A removable cover must protect the electronics at the back of a robot joint from dust, splashes and knocks. Taking the joint's output seam as zero, its 116 mm housing ends in a flat rim that slopes from 92 mm on one side to 136 mm on the other, with a foam gasket that works at 2 mm thickness. Four M3 posts end at 137.1 mm on a 96 mm circle, at 45° to the slope's direction, and a 4 mm brake knob reaches 143.1 mm, 31 mm off the axis toward the high side. Students lean on and bump this cover; the diameter may grow to 125 mm, and 4,500 are made a year.

I mould the cover in PC-ABS, which takes knocks, needs no paint and repays a mould at this number. It parts along the sloping rim, and its sides have 3.5° of draft.

The general wall is 2.4 mm. A bead stiffens the rim, and its 1.6 mm lip laps 1.5 mm over the housing. A hard sideways knock closes the small gap there and is then shared by the casting and the four screws. The inside ledge leaves 2 mm for the squeezed gasket.

Screw pockets run down to 2 mm floors that rest on the posts. They are 7 mm wide and open to the side and top, so the mould needs no sliding cores for them. A 6.4 mm bonded seal washer under each screw's head keeps splashes out of its hole.

The crown rises at 5.5° toward the rim's high side and has a 4 mm deep dish. Over the brake knob the ceiling still leaves more than 5 mm.

CAD program (build123d, mm):

```python
"""Large cap."""

import math
from collections import namedtuple
from functools import cache
from build123d import *

PITCH = {2: 0.4, 2.5: 0.45, 3: 0.5, 4: 0.7, 5: 0.8, 6: 1, 8: 1.25, 12: 1, 20: 1.5}
CLEARANCE = {2: 2.4, 3: 3.4, 4: 4.5, 5: 5.5, 8: 9}
BAND_WALL = 2
WALL = 4
CAP_WALL, BEAD_HEIGHT, BEAD_BLEND, CAP_POCKET, CAP_FLOOR = 2.4, 5.2, 0.8, 7, 2
CAP_LIP, CAP_LAP = 1.6, 1.5  # the bead laps over the housing, which takes a knock on the cap
GASKET_SQUEEZED = 2
LIP = 1.5
BOARD, SHEET, BOARD_POST, PLATE_POST = 1.6, 1.5, 17, 9
PRELOAD = 1
STAR_LIFT, STAR, LINING, PRESSURE_PLATE, WAVE, SHIM = 5, 2, 0.5, 1, 1.5, 0.5  # brake stack above the deck
CLUTCH_FACE = 5
READER = 0.9
READ_GAP = 0.6


class Joint:
    """One size of joint. Its z runs from the output seam to the cap, its x toward the rim's high side."""

    def __init__(self, **sizes):
        self.sizes = sizes
        vars(self).update(sizes)
        self.branch_r = self.r - 0.5
        self.room_r = self.r - WALL
        self.skirt_r = self.r - BAND_WALL
        self.skirt_end = self.mouth - 0.3
        self.slide_r = self.room_r + 1
        self.race_end = self.web_end + self.race_length
        self.shaft_seal = self.race_end + 3
        self.spline_front = self.web_end + self.case_length
        self.spline_back = self.spline_front + self.spline_length
        self.shoulder = self.spline_back + self.carrier_flange
        self.ring_top = self.shoulder + 2 * self.spline_screw
        self.carrier_end = self.shoulder + self.carrier_spigot
        self.stator_front = self.carrier_end + 0.5
        self.stack_front = self.stator_front + self.winding
        self.stack_back = self.stack_front + self.stack
        self.stator_back = self.stack_back + self.winding
        self.front_bearing = self.spline_back + self.pilot_length + LIP + PRELOAD
        self.rear_bearing = self.deck - LIP - self.bearing_width
        self.tail_r = self.journal_r - 0.5
        self.star = self.deck + STAR_LIFT
        self.clutch_r = self.tail_r + CLUTCH_FACE
        self.linings = (self.star - LINING, self.star + STAR)
        self.pressure_plates = (self.linings[0] - PRESSURE_PLATE, self.linings[1] + LINING)
        self.wave = self.pressure_plates[0] - WAVE
        self.cam = (self.spline_front - 1, self.spline_back - 1)
        self.clips = (self.wave - SHIM - self.circlip, self.pressure_plates[1] + PRESSURE_PLATE, self.cam[0] - self.circlip)
        self.bearing_spacer = round(self.clips[0] - self.deck + LIP, 1)
        self.board = self.deck + BOARD_POST
        self.motor_track = self.board - READER - READ_GAP
        self.output_track = self.board + BOARD + READER + READ_GAP
        self.plate = self.board + BOARD + PLATE_POST
        self.cap_seat = self.plate + SHEET + self.cap_post + CAP_FLOOR
        self.pad_x, self.pad_z = self.sleeve_r + 4, self.deck - 6
        self.posts = [polar(self.post_r, a) for a in self.post_angles]
        self.pin = polar(self.pin_r, self.pin_angle)


def polar(r, angle):
    return r * math.cos(math.radians(angle)), r * math.sin(math.radians(angle))


LARGE = Joint(
    name="Large", r=58, axis=74, face=62, mouth=12, rim=2.5, blend=20, low=92, high=136,
    top=150, slant=5.5, crown=12, draft=3.5, dish_r=39, dish_floor_r=0, dish=4, post_r=48, post_angles=(45, 135, 225, 315), marked=False,
    bonded=False, spigot_r=50, spigot_bore_r=43, socket=12, web_end=17,
    seam_screws=10, seam_screw=4, seam_screw_length=12, seam_z=7, dowel_d=3, dowel_length=8,
    gear="size 25", gear_grams=(480, 300, 680, 50, 150), case_r=44.5, case_length=34, race_r=40, race_length=15, tilt=230,
    spline_r=53.5, spline_length=10, pilot_r=33.5, pilot_length=3, cup_r=31.3, centre_r=10, seal_r=16, seal_width=4,
    spline_screws=10, spline_screw=5, spline_screw_length=50, spline_screw_r=49, spline_screw_seat=23,
    out_screws=8, out_screw=8, out_screw_length=16, out_screw_r=21, out_oring=24,
    motor="85 x 29, 48 V, 1.9 N m at 14 A, 3.4 N m at 25 A peak, 3000 rpm, with thermistor", motor_grams=(520, 200),
    carrier_flange=3, carrier_spigot=3, stator_r=42.5, stator_bore_r=27.5, stack=20, winding=4.5, sleeve_r=46.5, deck=103,
    bearing="6805", journal_r=12.5, bearing_r=18.5, bearing_width=7, inner_ring_r=14.4, hub_r=22.5, preload_strip=0.35,
    rotor_seat_r=14, shaft_bore_r=10.25, flat=11.2, circlip=1.2, groove_r=11.45, tube_r=9.5, tube_bore_r=8,
    waves=4, wave_width=4.5, wave_strip=0.45, wave_free=2,  # 185 N: the star slips at 1.9 N m, 190 N m at the joint
    pin_r=31, pin_angle=0, coil_angle=225, lead_r=36, lead_angle=157, lead_hole=9, ring_r=(16, 22), reader_angle=90,
    leads=(16, 2.1, 14), bundle_d=3.5, grommet_hole=14, board_r=52, board_flat=41, cooled=True, rated=140, peak=204,
    cap_standoff="Short cap standoff", cap_post=5,
)
DOWN = (0, 0, -1)


def chamfered(corners):
    """Points of a profile whose corners are (r, z) or (r, z, chamfer)."""
    points = []
    for k, corner in enumerate(corners):
        here = corner[:2]
        if len(corner) == 2:
            points.append(here)
            continue
        for other in (corners[k - 1], corners[(k + 1) % len(corners)]):
            share = corner[2] / math.dist(here, other[:2])
            points.append(tuple(a + (b - a) * share for a, b in zip(here, other)))
    return points


def half_section(corners, plane=Plane.XZ):
    with BuildSketch(plane) as sketch:
        Polygon(*chamfered(corners), align=None)
    return sketch.sketch


Bore = namedtuple("Bore", "at along d depth thread sink reamed", defaults=(0, 0, False))


def axial(r, angles, z, along, d, depth, **more):
    return [Bore((*polar(r, a), z), along, d, depth, **more) for a in angles]


def seat(bore, lift=0):
    """Where a screw or pin stands in a hole, its z pointing out."""
    return Location(Plane(bore.at, z_dir=-Vector(bore.along))) * Pos(0, 0, lift)


def drill(bores):
    """Cuts the holes, with their drill points, from the part being built."""
    cutters = []
    for b in bores:
        r = b.d / 2
        core = r - PITCH[b.d] / 2 if b.thread else r
        mouth = [(0, 1), (b.sink / 2 + 1, 1), (r, r - b.sink / 2)] if b.sink else [(0, 0), (r, 0)]
        thread = [(r, -b.thread), (core, -b.thread)] if b.thread else []
        profile = half_section([*mouth, *thread, (core, -b.depth), (0, -b.depth - 0.6 * core)])
        cutters.append(seat(b) * Solid.revolve(profile.face(), 360, Axis.Z))
    add(cutters, mode=Mode.SUBTRACT)


def rim_plane(j, lift=0):
    """The sloping face between housing and cap."""
    rise = j.high - j.low
    return Plane((0, 0, j.low + rise / 2), x_dir=(2 * j.r, 0, rise), z_dir=(-rise, 0, 2 * j.r)).offset(lift)


def cap_dome(j, wall=0):
    """The cap's drafted drum; its tilted crown has a hollow dish, or a bevelled, flat one where dish_floor_r is set. With a wall, the room inside."""
    foot = j.low - 8
    crown = Plane(Pos(0, 0, j.top - wall) * Rot(0, -j.slant, 0))
    slope = math.tan(math.radians(j.draft))
    side = [(j.r + 0.4 - wall - (z - j.low) * slope, z) for z in (foot, j.top + 8)]
    with BuildPart() as dome:
        revolve(half_section([(0, foot), *side, (0, j.top + 8)]), Axis.Z)
        split(bisect_by=crown, keep=Keep.BOTTOM)
        fillet(dome.faces().sort_by(Axis.Z)[-1].edges(), j.crown - wall)
        with BuildSketch(Plane(crown.location * Plane.XZ.location)):
            with BuildLine():
                Polyline((0, -j.dish), (0, 1), (j.dish_r, 1), (j.dish_r, 0))
                if j.dish_floor_r:
                    Polyline((0, -j.dish), (j.dish_floor_r, -j.dish), (j.dish_r, 0))
                else:
                    TangentArc((0, -j.dish), (j.dish_r, 0), tangent=(1, 0))
            make_face()
        revolve(axis=Axis(crown.origin, crown.z_dir), mode=Mode.SUBTRACT)
    return dome.part


def cap_pockets(j, wall=0):
    """Screw pockets, open to the side and to the top."""
    with BuildPart() as pockets:
        with BuildSketch(Plane.XY.offset(j.cap_seat - wall)):
            for angle in j.post_angles:
                with Locations(polar(j.post_r + 8, angle)):
                    SlotCenterToCenter(16, CAP_POCKET + 2 * wall, rotation=angle)
        extrude(amount=18, taper=-1.5)
    return pockets.part


def cap_screw_holes(j):
    return axial(j.post_r, j.post_angles, j.cap_seat, DOWN, CLEARANCE[3], CAP_FLOOR)


def lip_section(j, wall=0):
    return half_section([(0, j.low - 8), (j.r + wall + 0.85, j.low - 8), (j.r + wall + 0.2, j.top), (0, j.top)])


def cap_outside(j):
    with BuildPart() as bead:
        revolve(lip_section(j, CAP_LIP), Axis.Z)
        split(bisect_by=rim_plane(j, BEAD_HEIGHT - CAP_LAP), keep=Keep.BOTTOM)
        fillet(bead.faces().sort_by(Axis.Z)[-1].edges(), 1)
    with BuildPart() as outside:
        add(cap_dome(j))
        add(bead.part)
        ledge = outside.faces().filter_by(rim_plane(j)).sort_by(Axis.Z)[-1]
        fillet(ledge.inner_wires()[0].edges(), BEAD_BLEND)
        add(cap_pockets(j), mode=Mode.SUBTRACT)
    return outside.part


def cap_inside(j):
    with BuildPart() as inside:
        revolve(lip_section(j), Axis.Z)
        split(bisect_by=rim_plane(j, GASKET_SQUEEZED), keep=Keep.BOTTOM)
        add(cap_dome(j, CAP_WALL))
        add(cap_pockets(j, CAP_FLOOR), mode=Mode.SUBTRACT)
    return inside.part


@cache
def make_cap(j):
    with BuildPart() as cap:
        add(cap_outside(j))
        split(bisect_by=rim_plane(j, -CAP_LAP), keep=Keep.TOP)
        add(cap_inside(j), mode=Mode.SUBTRACT)
        drill(cap_screw_holes(j))
    return cap.part


result = make_cap(LARGE)
```
